The left side of a robot's wrist needs a lid over its circuit board. Datum: tilt axis on the metal cheek's outer face; x rearward, z up, depth outward.

- The body's rim, at depth 2, has two round ends of radius 18, centred at x 0 and 58.5. Its wall is 1.5 mm.
- M2 threads in the cheek: x −3 and 50, z ±13.5.
- The board's face is at depth 1.6; its parts reach 4.2. It starts at x 7; forward of that the cheek is bare. It is notched to radius 3.4 round the threads at x 50.
- A mini-USB socket, 7.7×3.9, at (13, 12.3), reaches depth 5.8. Users plug into it.
- Two 1 mm leads come out of the hollow tilt axle at the datum and coil round it, out to radius 9.7. They wind and unwind as the hand tilts, and leave toward +x. They must not stray onto the board.

Keep the wrist slim and kind to hands. Dry room. We build 200 a year.

The socket sets the height: the lid's face is at depth 6, so the plug meets a socket only 0.2 mm below the surface. The lid is PA12, powder printed, because it has a hollow bevel, bosses and a fence inside and only 200 are made.

It stands 4 mm above the rim, bevelled by 3.5 mm all round, with a face of 1.3 mm. That clears the board's parts by 0.5 mm. Four bosses reach down to the metal cheek, so the screws clamp on metal and not on the thin rim. Each head sits in a 4.4 mm counterbore, 3.5 mm deep, because the counterbore runs out through the bevel: at a depth of 2.2 mm the head's edge would stand up to 0.8 mm proud there, and a hand could catch on it. The further 1.3 mm puts that edge 0.5 mm below the bevel. M2×8 screws end 0.5 mm short of the far side of the 6 mm cheek.

A curved fence, 1.2 mm thick with an inner radius of 9.7 mm, keeps the coiled leads round the axle. It is open toward +x, where they leave. It reaches down to depth 0.3, because it stands over the bare cheek: if it ended at depth 1.9, just above the level of the board, a 1 mm lead could slip under it. It starts at 55°, and so passes the board's edge by 0.5 mm. The socket's opening is 8.6×4.8 mm. Beside it is a 1.2 mm pinhole.

The model, in FreeCAD:

```python
"""Left lid. x and z are the brief's; its depth 0 is y = -27 here, and outward is -y."""

import math
import FreeCAD as App
import Part
from FreeCAD import Vector


def corners(a, b, centre=(0, 0)):
    return [(centre[0] + i * a / 2, centre[1] + j * b / 2) for i, j in ((1, 1), (-1, 1), (-1, -1), (1, -1))]


M2_CLEAR = 2.4
COVER_GAP = 0.3
WRIST_R, WRIST_L, WRIST_WALL, LID_T, LID_BEVEL = 18, 58.5, 1.5, 4, 3.5
WRIST_LEFT = -29
FRAME_R = WRIST_R - WRIST_WALL - COVER_GAP
CHEEK_Y = -27
LEFT_LID_SCREWS = corners(53, 27, (23.5, 0))
LID_SEAT, LID_COUNTERBORE = 3.5, 4.4  # as wide as DIN 974 has it for M2, but deeper: the heads lie below the bevel
TOOL_SOCKET_AT = (13, 12.3)
LID_PINHOLE = (19, 14.8)
LEAD_COIL_R = 9.7


def drill(points, d, depth, y):
    """Cylinders at points in x, z, from y toward +y."""
    return [Part.makeCylinder(d / 2, depth, Vector(x, y, z), Vector(0, 1, 0)) for x, z in points]


def arc_slot(r, start, sweep, width, y, depth):
    """Round-ended arc in x, z; extrudes from y toward -y."""
    def polar(radius, angle):
        a = math.radians(angle)
        return Vector(radius * math.cos(a), 0, radius * math.sin(a))

    w = width / 2
    mid, end = start + sweep / 2, start + sweep
    wire = Part.Wire([
        Part.Arc(polar(r + w, start), polar(r + w, mid), polar(r + w, end)).toShape(),
        Part.Arc(polar(r + w, end), polar(r, end) + polar(w, end + 90), polar(r - w, end)).toShape(),
        Part.Arc(polar(r - w, end), polar(r - w, mid), polar(r - w, start)).toShape(),
        Part.Arc(polar(r - w, start), polar(r, start) + polar(w, start - 90), polar(r + w, start)).toShape(),
    ])
    wire.translate(Vector(0, y, 0))
    return Part.Face(wire).extrude(Vector(0, -depth, 0))


def stadium(r, y, depth, bevel=0):
    """Slot in x, z; extrudes from y toward -y, with the bevel at its far end."""
    a, b = Vector(0, y, -r), Vector(WRIST_L, y, -r)
    c, d = Vector(WRIST_L, y, r), Vector(0, y, r)
    wire = Part.Wire([
        Part.LineSegment(a, b).toShape(),
        Part.Arc(b, Vector(WRIST_L + r, y, 0), c).toShape(),
        Part.LineSegment(c, d).toShape(),
        Part.Arc(d, Vector(-r, y, 0), a).toShape(),
    ])
    solid = Part.Face(wire).extrude(Vector(0, -depth, 0))
    if bevel:
        far = [e for e in solid.Edges if abs(e.CenterOfMass.y - (y - depth)) < 1e-3]
        solid = solid.makeChamfer(bevel, far)
    return solid


def lid(rim, screws, rest):
    """A bevelled lid on the body's rim; its bosses reach in to the metal at rest."""
    crown = rim - LID_T
    shell = stadium(WRIST_R, rim, LID_T, LID_BEVEL)
    room = stadium(WRIST_R - WRIST_WALL, rim, LID_T - 1.3, LID_T - 1.6)
    room = room.cut(drill(screws, LID_COUNTERBORE + 2, LID_T, crown))  # leaves a wall round each head
    shell = shell.cut(room)
    frame = stadium(FRAME_R, rest, rest - rim)
    bosses = [boss.common(frame) for boss in drill(screws, 6, rest - rim, rim)]
    shell = shell.fuse(bosses).removeSplitter()
    shell = shell.cut(drill(screws, M2_CLEAR, rest - crown, crown))
    return shell.cut(drill(screws, LID_COUNTERBORE, LID_SEAT, crown))


left = lid(WRIST_LEFT, LEFT_LID_SCREWS, CHEEK_Y)

# for a mini-USB B socket
socket = Part.makeBox(8.6, LID_T, 4.8, Vector(TOOL_SOCKET_AT[0] - 8.6 / 2, WRIST_LEFT - LID_T, TOOL_SOCKET_AT[1] - 4.8 / 2))
left = left.cut([socket] + drill([LID_PINHOLE], 1.2, LID_T, WRIST_LEFT - LID_T))

# fences the coil of the two leads from the axle, and passes the board's edge
fence = arc_slot(LEAD_COIL_R + 0.6, 55, 225, 1.2, CHEEK_Y - COVER_GAP, CHEEK_Y - COVER_GAP - WRIST_LEFT + LID_T - 1)
left = left.fuse(fence).removeSplitter()

result = left
Part.show(result)
```
